On the left side of a circuit breaker's welded frame, a 6205 ball bearing (25 x 52 x 15) has to be held so that it alone places the main shaft lengthwise; 1,500 such seats are needed a year. Measured from the breaker's middle, the inner face of the 4 thick side plate is at 290, with a 53 hole through which the bearing is fitted and which a snap-in cap then shuts, its bead 53.9 across and reaching 2.5 in behind the plate, and the shaft's shoulder puts the bearing between 267 and 282; the 30 shaft runs on inward to a crank hub that ends at 228, and a back wall passes 45 from the axis. The outermost toggle pushes on the shaft with 2,050 N, 155 from the next bearing inboard on a span of 220, and the opening spring pulls the same way with 790 N, 63 from it, which loads this seat with (2,050 x 155 + 790 x 63) / 220 = 1.7 kN across the axis.

A 4 mm side plate is too thin to seat a bearing 15 wide, so a ring welded to its inner face does that. It is turned from mild steel tube, S235, which welds readily to the frame.

The ring is 25 long and 64 outside. A lip 2 thick with a 46 bore stops the bearing's outer ring on the inner side, and still leaves the 30 shaft 8 clear all round. On the other side a 55 groove, 2.15 wide, takes a circlip 2 thick, so the bearing can shift by no more than about 0.15. That is what places the shaft.

Behind the seat the wall is 6, and 4.5 remains behind the groove. The load is light: 1,700 N on 52 x 15 mm is 2.2 N/mm².

Welding would pull a finished seat out of line. It is therefore bored to 52 in the welded frame, in one line with the shaft's three other seats. The mouth opens to 55 over its last 3, so that the cap's bead has room to snap in behind the side plate.

The part in CadQuery (millimetres):

```python
"""Main boss. z = 0 is its inner end, 265 from the breaker's middle; z points outward, to the side plate."""

import cadquery as cq

BOSS_L = 25
BEARING = (25, 33.6, 52, 15)  # 6205: bore, inner ring, outside, width
MAIN_SEAT = BEARING[2:]
SEAT_LIP = 2
MAIN_BOSS = (64, 46)
RING_GROOVE = (55, 2.15)

play = 0

(outside, lip), seat, groove = (d / 2 for d in MAIN_BOSS), MAIN_SEAT[0] / 2, RING_GROOVE[0] / 2
ring, mouth, back = SEAT_LIP + MAIN_SEAT[1], BOSS_L - 3, -2 * play

boss = (
    cq.Workplane("XZ")
    .polyline([
        (lip, back), (outside - 0.5, back), (outside, back + 0.5), (outside, BOSS_L),
        (groove, BOSS_L), (groove, mouth), (seat + 0.5, mouth), (seat, mouth - 1),
        (seat, ring + RING_GROOVE[1]), (groove, ring + RING_GROOVE[1]), (groove, ring), (seat, ring),
        (seat, back + SEAT_LIP), (lip, back + SEAT_LIP),
    ])
    .close()
    .revolve(360, (0, 0, 0), (0, 1, 0))
)

result = boss
```
